Four slotted light sensors watch a lift's carriage, and one flag on the carriage has to switch them all. The datum lies midway between two M3 threads, 8 mm apart along the travel, in the carriage's side face. With the carriage at home, the beams are 8 mm above the datum and 70, 99 and 127 below; the carriage moves down 102 mm. They must be cut at home, from 70 to 78 mm of travel, from 99 and from 101 respectively. The first three slots open 33 mm sideways from the datum and the last one 24 mm; all are 9 mm deep and reach from 2.3 mm behind the face's plane to 2.7 in front. We need 200 a year, with some means of adjustment.

One flat piece can do this if it has two edges at different reaches. A finger reaches 39 mm out, 6 mm into the first three slots, and covers heights 0 to 8. Its top edge cuts the home beam, and its 8 mm height gives the window from 70 to 78.

The last sensor stands back, so a second edge can serve it alone. A toe reaches only 30 mm out, passes the other slots without entering, and hangs 26 mm down: 127 - 26 = 101.

I laser-cut it from 1 mm 304, which needs no coating and stays flat. In the slot that leaves 2.3 mm on one side and 1.7 on the other. Both screw holes are slots with 1.5 mm of travel, so all switching points shift together. Corners are rounded 1 mm, and the piece is tumbled to remove burrs.

The model, in CadQuery:

```python
"""Flag. Its finger cuts the home sensor at 0, the pins-down sensor from 70 to 78 and the pins-up sensor from 99; its toe cuts the far limit at 101."""

import cadquery as cq

CLEAR = {2: 2.4, 2.5: 2.7, 3: 3.4, 4: 4.5, 5: 5.5, 6: 6.6}
BRACKET_Z = 275
STROKE, LIMIT_PAST, OVERRUN = 100, 1, 2  # the far limit trips after the last station and before the bumper
STATION_WINDOW = 1
BUMPER_CRUSH = 0.5
ARM_T = 22
ARM_TOP = BRACKET_Z - BUMPER_CRUSH - OVERRUN
ARM_Z = ARM_TOP - ARM_T
FLAG_T = 1
FLAG_H = 16
FLAG_L = 39
FLAG_SCREW_SPAN = 8
FLAG_TAIL, FLAG_CORNER_R, FLAG_TRAVEL, FLAG_Z = 6, 1, 1.5, ARM_Z + FLAG_H / 2
FLAG_FINGER_H, FLAG_TOE_W = 8, 12
SENSOR_PITCH = 28
FAR_SETBACK = 9
HOME_Z = FLAG_Z + FLAG_H / 2
UP_Z = HOME_Z - FLAG_FINGER_H - STROKE + STATION_WINDOW
FAR_Z = UP_Z - SENSOR_PITCH
FLAG_TOE = FLAG_Z - FAR_Z - STROKE - LIMIT_PAST

top, toe = FLAG_H / 2, FAR_SETBACK - FLAG_L
flag = (
    cq.Workplane("YZ")
    .polyline([(FLAG_TAIL, -top), (FLAG_TAIL, top), (-FLAG_L, top), (-FLAG_L, top - FLAG_FINGER_H), (toe, top - FLAG_FINGER_H),
               (toe, -FLAG_TOE), (toe + FLAG_TOE_W, -FLAG_TOE), (toe + FLAG_TOE_W, -top)])
    .close()
    .extrude(FLAG_T)
    .edges("|X")
    .fillet(FLAG_CORNER_R)
)
slots = (  # slots set the switching points
    cq.Workplane("YZ")
    .pushPoints([(0, -FLAG_SCREW_SPAN / 2), (0, FLAG_SCREW_SPAN / 2)])
    .slot2D(FLAG_TRAVEL + CLEAR[3], CLEAR[3], 90)
    .extrude(FLAG_T)
)

result = flag.cut(slots)
```
